Design the fixed housing over a floor robot's left drive wheel. It carries the wheel's swing arm. Datum: the robot's centre on the floor; x left, y rearward, z up, in mm.

- It stands on a floor plate at z = 22, with 2.3 pilot holes at (99.5, -72.5), (112, 44) and (129, 44).
- The arm swings down 20 degrees on a 4 mm pin along x at y = -66, z = 27.5. Arm and wheel lie between x = 106.7 and 142.6.
- The wheel has a diameter of 66, with its axle at y = 0, z = 33 when up.
- A 27.7 mm motor on the arm reaches inward past x = 93, centred at y = -47, z = 45.
- A 4.4 mm peg on the arm, at y = -12, z = 43.6, reaches x = 144.6. The housing must stop it there as the arm comes up, with 33 N at the wheel.
- A spring hooks on at x = 134, y = 25.7, z = 62.5 and pulls forward with 15 N.
- A deck lies at z = 70.5. Dust and hair are present.
- 60,000 a year.

Everything the arm needs from the robot meets here: pivot, stop and spring. A moulded ABS box with 2 mm walls holds all three in one piece, so their positions don't depend on assembly. Its top is at 69.5 mm, 1 mm under the deck.

The pivot hole passes through both side walls at 3.94 mm, tight on the 4 mm pin. A window in the inner wall lets the motor swing. A notch in the outer wall ends at z = 45.8, exactly the peg's top, and forms the stop. With 33 N at the wheel and the spring taking about 8 N, the peg presses with 25 × 66/54 = 31 N. The round peg meets the notch's flat end along a line 1.8 mm long, so the ABS yields a little there. At its yield strength of about 40 MPa, 31 N need a strip 31/(1.8 × 40) = 0.43 mm wide, and for that the peg beds in by 0.43²/(8 × 2.2) = 0.01 mm. The stop holds, with a faint mark.

The spring hooks into a 1.6 mm hole in a 2 mm shelf. An opening in the roof above it admits the hook, and also lets the mould's upper half form the shelf. Slides form the pivot hole and side openings.

The part in OpenSCAD (millimetres):

```openscad
// Left housing.

$fn = 96;

WALL = 2;
DRAFT = 0.6;
CORNER = 1;
BIG_CLEAR = 3.2;
TIGHT = 0.06;
LEDGE_Z = 20;
LEDGE = LEDGE_Z + WALL;

WHEEL_R = 33;
ARM_PIVOT = [-66, -5.5];
ARM_PEG = [-12, 10.6];
HOUSING_X = [104.3, 145];
HOUSING_Y = [-75.5, 39];
HOUSING_TOP = 69.5;
HOUSING_SCREWS = [[99.5, -72.5], [112, 44], [129, 44]];
WHEEL_SPRING_X = 134;
WHEEL_SPRING_Z = 62.5;
SPRING_HOLES = [-46.5, 26.5];
SPRING_HOLE = 1.6;
PIVOT = [ARM_PIVOT[0], WHEEL_R + ARM_PIVOT[1]];

eps = 0.01;

x0 = HOUSING_X[0];
x1 = HOUSING_X[1];
y0 = HOUSING_Y[0];
y1 = HOUSING_Y[1];
y = SPRING_HOLES[1] + 3.5;
z = WHEEL_SPRING_Z;

function lean(height) = height * tan(DRAFT);

module box(x0, x1, y0, y1, start, end) {
    translate([x0, y0, start])
        cube([x1 - x0, y1 - y0, end - start]);
}

// A box that narrows toward its end by the draft.
module drafted_box(x0, x1, y0, y1, start, end) {
    size = [x1 - x0, y1 - y0];
    inset = 2 * lean(end - start);
    translate([(x0 + x1) / 2, (y0 + y1) / 2, start])
        linear_extrude(height = end - start, scale = [1 - inset / size[0], 1 - inset / size[1]])
            square(size, center = true);
}

// A drafted prism with round edges at its far end: a dome, or the room under one.
module blunt(x0, x1, y0, y1, r, start, end, radius = CORNER) {
    h = end - start;
    steps = $fn / 4;
    arc_x = r - lean(h - radius) - radius / cos(DRAFT);
    arc = [for (i = [0 : steps])
        let (a = DRAFT + (90 - DRAFT) * i / steps)
        [arc_x + radius * cos(a), h - radius + radius * sin(a)]];
    hull()
        for (px = [x0 + r, x1 - r], py = [y0 + r, y1 - r])
            translate([px, py, start])
                rotate_extrude()
                    polygon(concat([[0, 0], [r, 0]], arc, [[0, h]]));
}

module wheel_room() {
    blunt(x0 + WALL, x1 - WALL, y0 + WALL, y1 - WALL, 3, LEDGE - eps, HOUSING_TOP - WALL);
}

module screw_ears() {
    for (p = HOUSING_SCREWS)
        translate([0, 0, LEDGE])
            linear_extrude(height = WALL)
                hull() {
                    translate(p) circle(r = 3.8);
                    translate([max(p[0], x0 + 3), min(p[1], y1 - 3)]) circle(r = 3.8);
                }
}

module spring_anchor() {
    translate([0, 0, z - 1])
        linear_extrude(height = 2) {
            translate([WHEEL_SPRING_X - 4, y])
                square([8, y1 - 1.5 - y]);
            translate([WHEEL_SPRING_X - 2, y - 6])
                offset(r = 1) offset(delta = -1) square([4, 8]);
        }
    box(WHEEL_SPRING_X - 4, WHEEL_SPRING_X + 4, y, y + 2, z, z + 3.5);
}

difference() {
    union() {
        difference() {
            union() {
                blunt(x0, x1, y0, y1, 5, LEDGE, HOUSING_TOP, 2 * CORNER);
                screw_ears();
            }
            wheel_room();
            // the motor swings here
            drafted_box(x0 - 1, x0 + 4, -61.9, -27.5, LEDGE - eps, 60);
            drafted_box(x1 - 4, x1 + 1, ARM_PEG[0] - 2.9, ARM_PEG[0] + 5.4,
                        LEDGE - eps, WHEEL_R + ARM_PEG[1] + 2.2);
            box(WHEEL_SPRING_X - 9, WHEEL_SPRING_X + 7, -60, y1 - WALL - lean(z + 1 - LEDGE),
                HOUSING_TOP - WALL - CORNER, HOUSING_TOP + eps);
        }
        spring_anchor();
    }
    translate([WHEEL_SPRING_X, SPRING_HOLES[1], z - 1 - eps])
        cylinder(d = SPRING_HOLE, h = 2 + 2 * eps);
    for (p = HOUSING_SCREWS)
        translate([p[0], p[1], LEDGE - eps])
            cylinder(d = BIG_CLEAR, h = WALL + 2 * eps);
    translate([x0 - 1, PIVOT[0], PIVOT[1]])
        rotate([0, 90, 0])
            cylinder(d = 4 - TIGHT, h = x1 - x0 + 2);
}
```
